A cam lock in the lift-off front cover of an outdoor gate operator needs something fixed to catch on, so that the locked cover can be neither lifted nor pulled forward by hand. The lock's axis is 66 mm above the pad; behind the cover its cam, 2 mm thick and 16 mm wide, reaches 30 mm from the axis and swings from straight down to horizontal, and a 19 mm barrel runs along the axis from the cover to the cam. The only structure nearby is the upright leg of a welded steel foot, 50.8 mm high from the pad, whose rear face lies 5.4 mm in front of the cam; 1,500 are needed a year.

The cam has to be trapped in two directions, so the part is an angle: a leg in front of the cam and an arm above it. It is cut by laser from 3 mm S235, bent once, welded to the rear of the foot's upright and powder coated with the frame.

The leg starts 25.4 mm above the pad and so overlaps the upper half of the upright for the weld. Its rear face stands 2.4 mm in front of the cam. The arm's underside is at 75.5 mm, 1.5 mm above the horizontal cam, and reaches 22 mm back from the foot, well past the cam's rear face.

The piece is 24 mm wide. Centred 28 mm beside the lock's axis, it catches the last 14 mm of the cam and clears the lock's barrel by 6.5 mm.

CAD program (OpenSCAD, mm):

```openscad
// Strike.

$fn = 96;

PLATE = 3;
FOOT = 50.8;
STRIKE_W = 24;
STRIKE_ARM = 22;
COVER_LOCK_Z = 66;
CAM_W = 16;

top = COVER_LOCK_Z + CAM_W / 2 + 1.5 + PLATE;
radius = 2 * PLATE;  // outside of the bend

// Points of an arc about the centre of the bend
function bend(r, from, to) =
    let (steps = $fn / 4)
    [for (i = [0 : steps])
        let (a = from + (to - from) * i / steps)
        [radius + r * cos(a), top - radius + r * sin(a)]];

module strike() {
    rotate([90, 0, 90])
        linear_extrude(height = STRIKE_W, center = true)
            polygon(concat(
                [[STRIKE_ARM, top]],
                bend(radius, 90, 180),
                [[0, FOOT / 2], [PLATE, FOOT / 2]],
                bend(radius - PLATE, 180, 90),
                [[STRIKE_ARM, top - PLATE]]
            ));
}

strike();
```
